Between the back cover of a prosthetic hand and its four fingers lies an open gap that dust and crumbs would enter; this piece closes it and must give when knocked, 60 a year. With x in mm from the wrist and z from the arm's axis, the cover's inside is 72 mm wide and reaches z 25.5 at x = 82. The knuckles are at z 11 and x 98.5, 101.5, 97 and 96, 19 mm apart across the hand; each finger has cheeks 13.4 mm wide that turn 90 degrees, and a sleeve 17 mm wide, whose rear edge slants from 4 mm behind the knuckle on top to 8 mm behind it underneath. The palm's front wall, 1.5 mm thick, stands 11.3 mm behind each knuckle and ends at z 14.5.

A stiff web could crack when the knuckles are knocked, so this is a 1 mm skin of chloroprene rubber. It follows the inside of the cover, where it is glued.

Its front steps with the knuckles and stops at least 4.6 mm behind each one, clear of the sleeve's upper edge. Where it slants from the middle to the ring finger the skin is only 0.66 mm thick, which is enough for a web that only has to bend. Lower down, the sleeve's sides reach about 2 mm past the front and press on the webs between the arches. These hang some 10 mm, bend that far under about 0.01 N and have at least 4.6 mm free behind them. Each finger passes through an arch 14.4 mm wide, which leaves 0.5 mm beside each cheek. On the outer sides of the index and little finger the side skin bounds the arch. At 1 mm thick it would leave only 0 to 0.2 mm, and the cheek would rub as it turns. This skin is therefore thinned from inside to 0.5 mm, below z 16 and from 10 mm behind these two knuckles to the front. The sleeve, 15 mm wide inside, laps over this skin on the outside and stands 0.8 mm from the cheek, so 0.3 mm stays free.

The skin alone would leave a way in over the palm's front wall. A 1 mm rib therefore hangs inside and comes down to 0.2 mm above that wall.

The piece is pressed between a cavity and one core. The rear is open and the hem follows the same line on both sides, so the mould can part along it. The core reaches out through the rear and the four arches, so these openings come out of the mould finished.

CAD program (CadQuery, mm):

```python
"""Knuckle boot. The web between the back cover and the four finger gaiters."""

import math
import cadquery as cq

HAND_ROWS = [(17, 27.3, 27.3, 11.3, 11.3, -11.3, -27.3, 11.3, 26), (28, 32, 27, 21, 14, -8, -23, 15, 8), (42, 37.5, 28, 26, 17, -3, -14, 25, 5),
             (54, 38, 28, 27, 18, -2.5, -8.7, 31.5, 5), (82, 38, 27.5, 28, 18, -2.5, -8.7, 31.5, 5), (96, 38, 25.5, 27, 17, -2.5, -8.7, 31.5, 5)]
HAND_WALL = 2
PALM_END = 80
FRONT_WALL = -11.3
FRONT_WALL_TOP = 14.5
FIRST_LONG, FIRST_SHORT, KNUCKLE_Z = 45, 35.5, 11
FINGERS = {"index": (98.5, -28.5, -2.5, FIRST_LONG), "middle": (101.5, -9.5, -1, FIRST_LONG), "ring": (97, 9.5, 1, FIRST_LONG), "little": (96, 28.5, 2.5, FIRST_SHORT)}
CHEEK_W = 13.4
GAITER_WALL = 1
SLEEVE_FOLDS = [[(-4, 11.4, -8, -9, 17, 3.4), (-2, 11.7, -4, -9.6, 17.2, 3.4), (0, 12.6, 0, -10.6, 18.4, 3.2)],
                [(0, 12.6, 0, -10.6, 18.4, 3.2), (6.5, 10.6, 7, -11.4, 17.4, 4.2), (12.5, 12.2, 13, -9.6, 18.6, 3)],
                [(12.5, 12.2, 13, -9.6, 18.6, 3), (19.5, 9, 19.5, -7.7, 16, 3.7), (27, 9, 27, -7.5, 15.8, 3.7)]]
BOOT_HEM = [(78.5, -1), (84, 0), (91, 4), (98, 16)]  # x, z of the knuckle boot's lower edge
BOOT_ARCH = (-7.5, CHEEK_W / 2 + 0.5, 8.5, 5)  # from each knuckle: x of its start, half width, top, corner radius
BOOT_THIN = (-10, 5)  # from the index and little finger's knuckles: x where the side skin's thin part starts, and its top
SIDE = "XZ"  # x along, z up; extruded both ways it gives a width


def across(x):
    """The plane across the arm at x: y to the right, z up, facing the fingers."""
    return cq.Location(cq.Plane.named("YZ", (x, 0, 0)))


def rounded(corners, r):
    """A closed outline through corners (x, y), each rounded by r."""
    outline = cq.Wire.makePolygon([cq.Vector(x, y, 0) for x, y in corners], close=True)
    return outline.fillet2D(r, outline.Vertices())


KNUCKLES = [cq.Location((x, y, KNUCKLE_Z), (0, 0, splay)) for x, y, splay, _ in FINGERS.values()]


def hand_skin(wall=0):
    """The faceted body from which palm and back cover are cut."""
    sections, slip = [], wall * math.tan(math.pi / 8)
    for x, half, top, crown, shoulder, foot, bottom, sole, r in HAND_ROWS:
        right = [(sole - slip, bottom + wall), (half - wall, foot + slip), (half - wall, shoulder - slip), (crown - slip, top - wall)]
        corners = right + [(-y, z) for y, z in reversed(right)]
        sections.append(rounded(corners, r - wall).moved(across(x)))
    return cq.Workplane(obj=cq.Solid.makeLoft(sections, True))


def front_plan(back, half):
    """The palm's front from above, stepping with the knuckles, or a line so far inside it."""
    steps = [(x + FRONT_WALL - back, y + side * 7) for x, y, _, _ in FINGERS.values() for side in (-1, 1)]
    rear, side = PALM_END - 2, half - back
    return [(rear, -side), (steps[0][0], -side), *steps[1:-1], (steps[-1][0], side), (rear, side)]


def boot_body(wall=0):
    """The knuckle boot's outside, or the room in it; its front wall steps with the knuckles."""
    steps = [(min(x + SLEEVE_FOLDS[0][0][0] - 0.6, HAND_ROWS[-1][0] - 0.2) - wall, y + side * 8) for x, y, _, _ in FINGERS.values() for side in (-1, 1)]
    rear = BOOT_HEM[0][0]
    plan = [(rear, -45), (steps[0][0], -45), *steps[1:-1], (steps[-1][0], 45), (rear, 45)]
    return hand_skin(HAND_WALL + wall).intersect(cq.Workplane("XY", origin=(0, 0, -20)).polyline(plan).close().extrude(60))


def boot_openings():
    """What lies under the boot's hem, and an arch for each knuckle."""
    start, half, top, r = BOOT_ARCH
    arch = rounded([(-half, -30), (half, -30), (half, top), (-half, top)], r).moved(across(start))
    hem = [(70, BOOT_HEM[0][1]), *BOOT_HEM, (BOOT_HEM[-1][0], -30), (70, -30)]
    inside = hand_skin(HAND_WALL + GAITER_WALL)
    openings = [cq.Workplane(SIDE).polyline(hem).close().extrude(60, both=True)]
    for knuckle in KNUCKLES:
        # runs straight along the arm, not along the splayed finger
        passage = cq.Solid.extrudeLinear(arch.moved(knuckle), [], cq.Vector(6, 0, 0))
        openings.append(cq.Workplane(obj=passage).intersect(inside))
    return openings


boot = boot_body().cut(boot_body(GAITER_WALL))

# comes down on the palm's front wall
rib_plane = cq.Workplane("XY", origin=(0, 0, FRONT_WALL_TOP + 0.2))
rib = (
    rib_plane.polyline(front_plan(0.25, 45)).close().extrude(15)
    .cut(cq.Workplane("XY", origin=(0, 0, FRONT_WALL_TOP + 0.2)).polyline(front_plan(0.25 + GAITER_WALL, 45)).close().extrude(15))
)
boot = boot.union(boot_body(GAITER_WALL / 2).intersect(rib))

for opening in boot_openings():
    boot = boot.cut(opening)

start, top = BOOT_THIN
for knuckle, edge in ((KNUCKLES[0], -20), (KNUCKLES[-1], 0)):  # halves the side skin from inside, clear of the outer cheeks
    block = cq.Workplane("XY").box(-start, 20, top + 20, centered=False).translate((start, edge, -20)).val().moved(knuckle)
    boot = boot.cut(hand_skin(HAND_WALL + GAITER_WALL / 2).intersect(cq.Workplane(obj=block)))

result = boot
```
